A belt drives the chuck of a small rotary axis, and this part carries its motor. Look at the headstock's front face, with the shaft's axis as zero, x to the right and z up.

The headstock covers x ±34, z -45 to 26. It has M5 threads at (-29, 21), (-27, -34) and (22, -34). A 28 mm bearing lies flush in the face, and a turning sleeve of 15.9 mm comes out of it. The motor is a NEMA 23 stepper, 56.4 mm square: pilot 38.1 mm, four M5 screws on a 47.14 mm square. It sits to the left, beside the headstock, with its shaft to the front.

XL pulleys of 30 teeth (shaft) and 10 teeth (motor) with a 53-tooth belt put the axes 82.2 mm apart. The belt runs 21.5 mm ahead of the face and pulls about 100 N. Its tension must be adjustable. We build 1,500 a year.

A flat plate does it, laser-cut from 6.35 mm 6061-T6. The belt pulls 18 mm ahead of the plate's middle, so it bends it with 1.8 N m. Beside the motor's pilot bore only 30 mm of width is left, and the stress there is still only about 9 MPa.

The plate is 144 x 68 mm, flush with the headstock's top. The motor's axis lies 81.7 mm to the left and 9 mm down, which keeps the 82.2 mm centres. Level with the shaft, its upper screw holes would break through the plate's top edge.

For tension the whole plate slides: its three holes are slots 6 mm wide with 4 mm between end centres, so on its M5 screws it moves 2.5 mm each way. The slots are milled, and the pilot is bored to 38.2. The motor's M5 threads are cut in the plate itself. The 26 mm hole round the shaft overlaps the bearing's outer ring and still clears the sleeve by 2.5 mm at either end of the slots.

CAD program (CadQuery, mm):

```python
"""Motor plate."""

import math
import cadquery as cq

LEAD_IN = 0.5
MOTOR_PITCH = 47.14
SPACER_BORE = 38.2
HEAD_TOP = 26
A_PLATE_T, A_PLATE_LEFT, A_PLATE_RIGHT, A_PLATE_LOW, A_PLATE_R, A_PLATE_PASS = 6.35, -113, 31, -42, 4, 26
A_PLATE_SCREWS, A_SLOT, A_SLOT_W = ((-29, 21), (-27, -34), (22, -34)), 4, 6
BELT_PITCH = 5.08
BELT_TEETH = 53
SMALL_TEETH = 10
BIG_TEETH = 30
MOTOR_DROP = 9
MOTOR_THREAD = 5
BOTH = (-1, 1)


def square(pitch):
    return [(u * pitch / 2, v * pitch / 2) for u in BOTH for v in BOTH]


def solve(rising, low, high):
    """Where a rising function passes zero."""
    for _ in range(36):
        mid = (low + high) / 2
        low, high = (mid, high) if rising(mid) < 0 else (low, mid)
    return low


MOTOR_HOLES = square(MOTOR_PITCH)
SMALL_R, BIG_R = (n * BELT_PITCH / (2 * math.pi) for n in (SMALL_TEETH, BIG_TEETH))


def belt_length(centres):
    lean = math.asin((BIG_R - SMALL_R) / centres)
    return 2 * centres * math.cos(lean) + BIG_R * (math.pi + 2 * lean) + SMALL_R * (math.pi - 2 * lean)


BELT_C = solve(lambda c: belt_length(c) - BELT_TEETH * BELT_PITCH, 50, 150)
A_MOTOR_X = -math.sqrt(BELT_C**2 - MOTOR_DROP**2)

plate = (
    cq.Workplane("XZ")
    .moveTo((A_PLATE_LEFT + A_PLATE_RIGHT) / 2, (A_PLATE_LOW + HEAD_TOP) / 2)
    .rect(A_PLATE_RIGHT - A_PLATE_LEFT, HEAD_TOP - A_PLATE_LOW)
    .extrude(A_PLATE_T)
    .edges("|Y")
    .fillet(A_PLATE_R)
    .moveTo(0, 0)
    .circle(A_PLATE_PASS / 2)
    .cutBlind(A_PLATE_T)
)

# The plate slides on its screws to tension the belt.
plate = plate.pushPoints(A_PLATE_SCREWS).slot2D(A_SLOT + A_SLOT_W, A_SLOT_W).cutBlind(A_PLATE_T)

# NEMA 23 pilot, with a lead-in
plate = (
    plate.moveTo(A_MOTOR_X, -MOTOR_DROP)
    .circle(SPACER_BORE / 2)
    .cutBlind(A_PLATE_T)
    .faces(">Y")
    .edges(cq.selectors.RadiusNthSelector(-1))
    .chamfer(LEAD_IN)
)

# Tapped holes for the motor
plate = (
    plate.pushPoints([(A_MOTOR_X + u, v - MOTOR_DROP) for u, v in MOTOR_HOLES])
    .circle(MOTOR_THREAD / 2)
    .cutBlind(A_PLATE_T)
)

result = plate
```
